A robot's last wrist axis gets its drive, up to 14 N m at 3,200 rpm, from a motor behind the forearm through a slim shaft that runs inside a tube of 15.5 mm bore and is put in from the front. Its datum is the rear face of the front ball bearing (12 bore, 8 wide); ahead of that bearing come a 1 mm shim and a mitre gear with a 12 mm bore and 4 mm keyway at 9 to 26 mm, and behind it a needle bearing for 12 mm at 527 to 541 mm, a second 12 mm ball bearing at 739 to 747 mm and a coupling's 12 mm clamping hub at 750 to 766 mm. It must stay well below its whirling speed, and 1,500 are made a year.

Whirling and the front bearing's shoulder settle the diameter. The longest free span, from the front bearing to the needles, is 538 mm. Taken as simply supported, a 14 mm steel shaft whirls there at about 5,900 rpm, 1.8 times its top speed. Without the needles the span would be 747 mm and the figure 3,100 rpm, below running speed.

So the shaft is 14 mm from the datum back to 517 mm, with 0.75 mm clearance in the tube, and 12 mm from there to the rear. That end goes in first, and passes through the needles. The step at the datum is the front bearing's shoulder. A 13 mm shaft would do for whirling, at about 5,500 rpm, but its shoulder would be too low: 0.5 mm, where a 6001 needs 1 mm, a shoulder of 14 mm, to bear on the flat of its ring beyond the rounded corner. The edge of that shoulder may only be broken, by 0.2 mm at most: a chamfer of 0.5 mm would end the flat at 13 mm again. Both ends of the shaft are chamfered by 0.8 mm, to lead into the needles, the bearings and the gear.

42CrMo4 bright bar is straightened and turned at the ends. The needles run on the shaft itself, so their track is hardened, and ground with all seats in one holding. Torsion is 41 MPa in the plain 12 mm section. The gear has a 4 × 12 mm key. The coupling's end is plain, because its hub clamps. Overall length is 793 mm.

The model, in build123d:

```python
"""Inner drive shaft, along Z with its front end toward +Z. The brief's datum, the rear face of the front bearing, lies at Z = -294."""

import math
from typing import NamedTuple
from build123d import *

def sin(angle):
    return math.sin(math.radians(angle))


def cos(angle):
    return math.cos(math.radians(angle))


def tan(angle):
    return math.tan(math.radians(angle))


def polar(r, angle):
    return r * cos(angle), r * sin(angle)


def ring(circle, count, first=0):
    """Evenly spaced places on a pitch circle."""
    return tuple(polar(circle / 2, first + 360 * k / count) for k in range(count))


def corners(x, y):
    return (x, y), (-x, y), (-x, -y), (x, -y)


def facing(way, x=0, y=0, z=0):
    """The plane through a point that looks along an axis; on upright planes the second coordinate is Z."""
    across, out = {"+Z": ((1, 0, 0), (0, 0, 1)), "-Z": ((1, 0, 0), (0, 0, -1)), "+Y": ((-1, 0, 0), (0, 1, 0)), "-Y": ((1, 0, 0), (0, -1, 0)),
                   "+X": ((0, 1, 0), (1, 0, 0)), "-X": ((0, -1, 0), (-1, 0, 0))}[way]
    return Plane((x, y, z), across, out)


class Holes(NamedTuple):
    """Holes into a plane. thread: tapped depth; spot: (diameter, height) cleared above the plane for the head; jig: a 118 degree point, and reamed to the bottom."""
    name: str
    on: Plane
    at: tuple
    d: float
    depth: float
    thread: float = 0
    pitch: float = 0
    spot: tuple = ()
    countersink: float = 0
    jig: bool = False
    reamed: bool = False


class Bore(NamedTuple):
    """A bore into a plane. cored: the diameter that is open before it is cut; fit: H7, with a lead-in."""
    name: str
    on: Plane
    d: float
    depth: float
    cored: float = 0
    fit: bool = True


class Groove(NamedTuple):
    """A groove in the wall of a bore, from a plane down."""
    name: str
    on: Plane
    d: float
    width: float


class Flat(NamedTuple):
    """A face on a plane, cleared over its outline up to a height. walled: a pocket, whose outline stays."""
    name: str
    on: Plane
    outline: tuple
    height: float
    walled: bool = False
    cored: float = 0


class Round(NamedTuple):
    """A turned shape along Z: where it starts, and its (diameter, end) steps outside and inside."""
    start: float
    outside: tuple
    inside: tuple = ()
    chamfer: float = 0.5


class Bolts(NamedTuple):
    size: int
    length: int
    at: tuple


class Reducer(NamedTuple):
    """A cycloidal reducer along Z: its flange seats at 0, the pilot points to +Z and the output face lies at -out."""
    flange_d: float
    case_d: float
    carrier_d: float
    flange: float
    pilot: float
    out: float
    case_bolts: Bolts
    out_bolts: Bolts
    pins: int
    throw: float
    disc: float
    bore: float
    module: float = 0
    sun: int = 0
    wheel: int = 0


class Teeth(NamedTuple):
    """A pulley's teeth: their number, the diameter over them, the diameter of a groove's round bottom, its depth, and the radius at the tips."""
    count: int
    d: float
    width: float
    depth: float
    tip: float


class Pulley(NamedTuple):
    """A toothed pulley along Z: flange from 0, then the teeth; hub below 0. recess: (bearing, end, play), the end 1 at the teeth and -1 at the flange."""
    teeth: Teeth
    bore: float
    length: float
    flange: float = 2
    hub: float = 0
    hub_d: float = 0
    key: int = 4
    recess: tuple = ()
    cuts: tuple = ()


def box(w, h, r=0, x=0, y=0):
    return tuple((x + u, y + v, r) for u, v in corners(w / 2, h / 2))


FOREARM = 820
TIGHT = 0.04
EASE = 0.04
LEAD = 0.8
STOCK = 3
COLD = 0.03  # play of the keyed pulleys that go on beside belts and seals: they slide on cold, with retaining compound
SEAT = 0.011  # a bearing's seat on a shaft: m5 at 12 mm, k5 from 20 mm
SNUG = 0.004  # K6 for the 6001 inside the middle tube's pulley: with its seat on the shaft, that takes 0.012 of its C3 clearance of 0.018
FLOAT = 0.01
PITCH = {3: 0.5, 4: 0.7, 5: 0.8, 6: 1, 8: 1.25, 10: 1.5, 12: 1.75, 16: 2}
BEARING = {"6001": (12, 28, 8), "6005": (25, 47, 12), "6007": (35, 62, 14), "6203": (17, 40, 12), "6204": (20, 47, 14), "6206": (30, 62, 16),
           "6207": (35, 72, 17), "6811": (55, 72, 9), "6905": (25, 42, 9)}
KEY, CRANK_KEY, MOTOR_KEY = (4, 12), (4, 25), (6, 32)  # DIN 6885 A, width and length, half in the shaft; the tubes' walls take no deeper key


def keyway(d, z, key):
    return Flat("keyway", facing("+X", (d - key[0]) / 2, 0, z), box(*key, key[0] / 2), key[0] / 2 + 0.1, True)


GEAR_6 = Reducer(140, 116, 98, 14, 16, 34, Bolts(5, 25, ring(129, 12, 15)), Bolts(6, 20, ring(78, 8, 22.5)), 60, 0.6, 8, 12)
NOSE_X, TAIL_X = 385, -223
BELT_FLOOR = -167
TAIL_BEARING_X = BELT_FLOOR + STOCK  # the 6007 locates the outer drive tube: a shoulder holds it toward the nose, a plate on two screws with thread lock toward the tail
PLATE_T, SPACER_LENGTH = 15, 62
WRIST_X = NOSE_X - FOREARM
NECK_X = -308
CROSS_X = -248
NEAR_IN = 78
A6_OUT_X = 120 + GEAR_6.out
A6_BEARING_X = 66
ARM_TEETH = Teeth(24, 59.7, 5.3, 3.5, 0.8)
WRIST_TEETH = Teeth(38, 59.3, 3.2, 2.2, 0.5)
SET_SCREW = Holes("set screw", facing("+Y", 0, 16, 10), ((0, 0),), 4, 14, 12, spot=(4.5, 14))
LOCK_SCREW_R = 26
LOCK_SCREW_Z = 8
LOCK_SCREW = SET_SCREW._replace(on=facing("+Y", 0, LOCK_SCREW_R, LOCK_SCREW_Z), spot=(4.5, 4))
PULLEY_LENGTH, NARROW_LENGTH = 25, 20
PULL_FLANGE, PULL_TEETH = (Holes("pulling threads", on, ring(40, 2, 90), 5, 13, 10) for on in (facing("-Z"), facing("+Z", z=PULLEY_LENGTH)))
PULLEYS = {"motor": Pulley(ARM_TEETH, 19, PULLEY_LENGTH, hub=27, hub_d=36, key=MOTOR_KEY[0], cuts=(PULL_TEETH,)), "short motor": Pulley(ARM_TEETH, 19, PULLEY_LENGTH, key=MOTOR_KEY[0], cuts=(PULL_TEETH,)),
           "outer": Pulley(ARM_TEETH, 35, PULLEY_LENGTH, hub=5, hub_d=43, recess=("6905", 1, -SEAT), cuts=(LOCK_SCREW,)),
           "middle": Pulley(ARM_TEETH, 22, PULLEY_LENGTH, hub=1, hub_d=30, recess=("6001", 1, -SNUG), cuts=(PULL_TEETH,)),
           "flange side": Pulley(WRIST_TEETH, 22, PULLEY_LENGTH, 4, recess=("6001", -1, COLD), cuts=(PULL_FLANGE,)),
           "tooth side": Pulley(WRIST_TEETH, 22, PULLEY_LENGTH, 4, recess=("6001", 1, COLD), cuts=(PULL_TEETH,)), "narrow": Pulley(WRIST_TEETH, 12 + EASE, NARROW_LENGTH, cuts=(SET_SCREW,))}
A5_BELT_X, A4_BELT_X, A6_BELT_Y, A5_BELT_Y = TAIL_X + 2 - FOREARM, TAIL_X + 29 - FOREARM, -78, -104
A6_MOTOR_X = TAIL_X - PLATE_T - SPACER_LENGTH - FOREARM
TUBE_SEAL = (25, 32, 4)
BORE_SEAL = (14, 20, 3)
TUBE_END = NECK_X - 18
HOLLOW_START = 19
NEEDLE, NEEDLE_DEPTH, MIDDLE_START, MIDDLE_BORE = (12, 16, 14), 212, A5_BELT_X + 9, 15.5
NEEDLE_X = MIDDLE_START + NEEDLE_DEPTH - NEEDLE[2] - 1
OUTER_TUBE = Round(A4_BELT_X + 10, ((35 + SEAT, TAIL_BEARING_X - FOREARM + BEARING["6007"][2]), (37, WRIST_X), (35 - EASE, TUBE_END)), ((28, TUBE_END - TUBE_SEAL[2]), (TUBE_SEAL[1], TUBE_END)))
MIDDLE_TUBE = Round(MIDDLE_START, ((22 - COLD, A5_BELT_X + PULLEY_LENGTH + PULLEYS["middle"].hub), (25 - FLOAT, NECK_X - 16), (26, NECK_X - 12), (25 + SEAT, NECK_X), (22 + TIGHT, CROSS_X - 46.5)), ((MIDDLE_BORE, CROSS_X - 46.5),), 0.6)
# The front bearing's shoulder is 14, its edge only broken by 0.2. What is left of that step is lower than LEAD, so it gets no chamfer; the ends do
INNER_SHAFT = Round(A6_MOTOR_X + 59, ((12 - EASE / 2, A5_BELT_X), (12 + SEAT, A5_BELT_X + 8), (NEEDLE[0], NEEDLE_X + 24), (14, CROSS_X - 46.2), ((14, 13.6), CROSS_X - 46), (12 + SEAT, CROSS_X - 20)), chamfer=LEAD)
CROSS_SHAFT = Round(A5_BELT_Y - NARROW_LENGTH, ((12 + SEAT, A6_BELT_Y - 17), (14 - EASE, 32), (12 + SEAT, 54)))
A5_SHAFT = Round(A5_BELT_Y - NARROW_LENGTH, ((12 + SEAT, A6_BELT_Y - 17), (14 - EASE, 27), (12 - EASE, 56)))
A6_SHAFT = Round(20, ((12 + SEAT, 37), (24, A6_BEARING_X - 4), (36, A6_BEARING_X), (30 + SEAT, A6_BEARING_X + 16), (20, A6_OUT_X - 51), (12 - EASE, A6_OUT_X - 22)))
HOLLOW_SHAFT = Round(HOLLOW_START, ((24 + TIGHT, 36), (28, 38), (25 + SEAT, -A6_BELT_Y), (22 - COLD, 94)), ((BORE_SEAL[1], HOLLOW_START + BORE_SEAL[2]), (15, 94)))
INPUT_KEY, NARROW_KEY = 36, A5_BELT_Y - NARROW_LENGTH / 2  # from a wrist reducer's output face to the key in its input; the key in a narrow pulley
KEYS = {  # (diameter, place along the shaft, key)
    OUTER_TUBE: ((35, A4_BELT_X + 18, KEY), (35, NECK_X - INPUT_KEY, KEY)), MIDDLE_TUBE: ((22, A5_BELT_X + 17, KEY), (22, CROSS_X - 53.5, KEY)),
    INNER_SHAFT: ((12, CROSS_X - 28.5, KEY),), CROSS_SHAFT: ((12, NARROW_KEY, KEY), (12, 38.5, KEY)),
    A5_SHAFT: ((12, NARROW_KEY, KEY), (12, NEAR_IN - INPUT_KEY, CRANK_KEY)), A6_SHAFT: ((12, 28.5, KEY), (12, A6_OUT_X - INPUT_KEY, CRANK_KEY)), HOLLOW_SHAFT: ((24, 29.5, KEY), (22, 86, KEY))}


def path_of(points):
    """For each corner (x, y, radius) of an outline: where its arc starts, its middle, and where it ends."""
    spots = [Vector(p[0], p[1]) for p in points]
    for k, (p, here) in enumerate(zip(points, spots)):
        r = p[2] if len(p) > 2 else 0
        a, b = (spots[k - 1] - here).normalized(), (spots[(k + 1) % len(spots)] - here).normalized()
        half = a.get_angle(b) / 2
        yield (here + a * r / tan(half), here + (a + b).normalized() * (r / sin(half) - r), here + b * r / tan(half)) if r else (here, None, here)


def outline(points):
    """The face on XY inside corners (x, y, radius)."""
    if sum(a[0] * b[1] - a[1] * b[0] for a, b in zip(points, (*points[1:], points[0]))) < 0:
        points = points[::-1]
    arcs, edges = list(path_of(points)), []
    for (start, middle, end), (following, _, _) in zip(arcs, arcs[1:] + arcs[:1]):
        if middle is not None:
            edges.append(Edge.make_three_point_arc(start, middle, end))
        if (following - end).length > 1e-4:
            edges.append(Edge.make_line(end, following))
    if len(edges) == 4 and all(e.geom_type == GeomType.CIRCLE for e in edges):
        edges = [Edge.make_circle(points[0][2], Plane(edges[0].arc_center))]
    return Face(Wire(edges))


def prism(points, on, height, draft=0):
    """An outline raised from a plane; with draft it narrows as it rises, or as it sinks if the height is negative."""
    if height < 0:
        points, on = [(p[0], -p[1], *p[2:]) for p in points], Plane(on.origin, on.x_dir, -on.z_dir)
    way = Vector(0, 0, abs(height))
    return on * (Solid.extrude_taper(outline(points), way, draft) if draft else Solid.extrude(outline(points), way))


def spun(points, on=Plane.XY):
    """A half section (r, z, radius) revolved about a plane's normal."""
    return on * Solid.revolve(Plane.XZ * outline(points), 360, Axis.Z)


def rod(d, start, end, on=Plane.XY, bore=0):
    return spun(((bore / 2, start), (d / 2, start), (d / 2, end), (bore / 2, end)), on)


def moved_to(on, x, y, z=0):
    return Plane(on.from_local_coords((x, y, z)), on.x_dir, on.z_dir)


def skin_of(shape, inside=False):
    """The (r, z) line of a turned shape's outside or inside, with its projecting corners chamfered."""
    points, z = [], shape.start
    for d, end in (shape.inside or ((0, shape.outside[-1][1]),)) if inside else shape.outside:
        first, last = d if isinstance(d, tuple) else (d, d)
        points += [p for p in ((first / 2, z), (last / 2, end)) if p not in points[-1:]]
        z = end
    out, line = -1 if inside else 1, []
    for k, (r, z) in enumerate(points):
        steps = [(way, out * (r - points[k - way][0]) if 0 <= k - way < len(points) else 9) for way in (1, -1) if not 0 <= k - way < len(points) or points[k - way][1] == z]
        if r and steps and steps[0][1] > shape.chamfer:
            way = steps[0][0]
            line += [(r - out * shape.chamfer, z), (r, z + way * shape.chamfer)][::way]
        else:
            line.append((r, z))
    return line


def half_section(shape):
    return Plane.XZ * outline(skin_of(shape) + skin_of(shape, True)[::-1])


def drill_size(holes):
    return round(holes.d - (holes.pitch or PITCH[holes.d]) + 0.001, 1) if holes.thread else round(holes.d - 0.2, 1) if holes.reamed else holes.d


def cutters(cut):
    """What a machined feature takes away."""
    if isinstance(cut, Flat):
        return [prism(cut.outline, cut.on, cut.height + (0 if cut.walled else 1))]
    if isinstance(cut, Groove):
        return [rod(cut.d, -cut.width, 0, cut.on)]
    r = cut.d / 2
    if isinstance(cut, Bore):
        mouth = [(r, -LEAD), (r + LEAD, 0)] if cut.fit else [(r, 0)]
        return [spun([(0, -cut.depth), (r, -cut.depth), *mouth, (0, 0)], cut.on)]
    core, full = drill_size(cut) / 2, cut.thread or cut.depth - (0.01 if cut.jig else 1)
    line = [(0, -cut.depth - core / tan(59 if cut.jig else 70)), (core, -cut.depth), *([(core, -full), (r, -full)] if core < r else [])]
    line += [(r, r - cut.countersink / 2), (cut.countersink / 2, 0)] if cut.countersink else [(r, 0)]
    line += [(cut.spot[0] / 2, 0), (cut.spot[0] / 2, cut.spot[1]), (0, cut.spot[1])] if cut.spot else [(0, 0)]
    return [spun(line, moved_to(cut.on, *p)) for p in cut.at]


def machine(cuts):
    """Cuts a list of features into the part that is being built."""
    for kind in (Flat, Bore, Groove, Holes):
        if tools := [tool for cut in cuts if isinstance(cut, kind) for tool in cutters(cut)]:
            add(tools, mode=Mode.SUBTRACT)


def keyways(shape):
    return [keyway(*key) for key in KEYS[shape]]


shape = INNER_SHAFT
cuts = keyways(INNER_SHAFT)

with BuildPart() as part:
    revolve(half_section(shape), Axis.Z)
    machine(cuts)

result = part.part
```
